- The journal at the undriven end of a turning frame that holds work for welding.
- All distances run outward from the face of the frame's end plate.
- Steel flange on that plate: 0 to 20 mm, bore 50.08 mm. The shaft becomes one piece with it.
- Self-aligning bearing: bore 50 mm, centre at 127 mm, inner ring from 108 to 159.6 mm, with two M8 set screws at 152 mm.
- Load: 3,100 N across the shaft at the bearing, reversing as the frame turns ±180°. The drive is at the other end, so there is hardly any torque.
- An 8 mm air hose and two 3 mm leads must pass along the axis into the frame.
- A cover closes the space at 295 mm, and the hose turns down in front of it.
- 120 a year.

The bearing sets the outside at 49.96 mm, a sliding fit in its 50 mm bore, so the shaft is fed in and then gripped by the set screws. It is S235 because it is welded into the flange.

Bending is worst where it leaves the flange, 107 mm from the bearing's centre: 3,100 x 0.107 = 332 N m. With the 18 mm bore the section modulus is about 12,000 mm³, so the stress is 28 MPa, low enough for a welded joint that reverses. The bore passes the hose and both leads side by side and costs under 2% of the bending strength.

A length of 162 mm fills the flange and ends 2.4 mm past the bearing's ring, so both set screws bear on full metal. Both ends are chamfered 1 mm to enter flange and bearing. Both mouths of the bore are rounded to a 2 mm radius and polished, because the hose and leads twist and rub there as the frame turns, most of all at the outer end, where they bend down, and a sharp edge would cut into them. It is all lathe work from bar.

CAD program (CadQuery, mm):

```python
"""Tail shaft."""

import cadquery as cq

PILOT_PLAY = 0.04
FACED_PLATE = 18
FRAME_LENGTH = 1500
FRAME_PAD = (280, 90, FACED_PLATE)
END_PLATE = (290, 214, 20)
AIR_WAY = 18
AIR_WAY_MOUTH = 2  # radius at both ends, polished: the hose and leads rub there
TAIL_SHAFT = 50
PILLOW_OUT = 915

PLATE_OUT = FRAME_LENGTH / 2 + FRAME_PAD[2] + END_PLATE[2]
TAIL_LENGTH = PILLOW_OUT + 35 - PLATE_OUT

result = (
    cq.Workplane("XZ")
    .moveTo(AIR_WAY / 2 + AIR_WAY_MOUTH, 0)
    .lineTo(TAIL_SHAFT / 2 - 1, 0)
    .lineTo((TAIL_SHAFT - PILOT_PLAY) / 2, 1)
    .lineTo((TAIL_SHAFT - PILOT_PLAY) / 2, TAIL_LENGTH - 1)
    .lineTo(TAIL_SHAFT / 2 - 1, TAIL_LENGTH)
    .lineTo(AIR_WAY / 2 + AIR_WAY_MOUTH, TAIL_LENGTH)
    .tangentArcPoint((AIR_WAY / 2, TAIL_LENGTH - AIR_WAY_MOUTH), relative=False)
    .lineTo(AIR_WAY / 2, AIR_WAY_MOUTH)
    .tangentArcPoint((AIR_WAY / 2 + AIR_WAY_MOUTH, 0), relative=False)
    .close()
    .revolve(360, (0, 0, 0), (0, 1, 0))
)
```
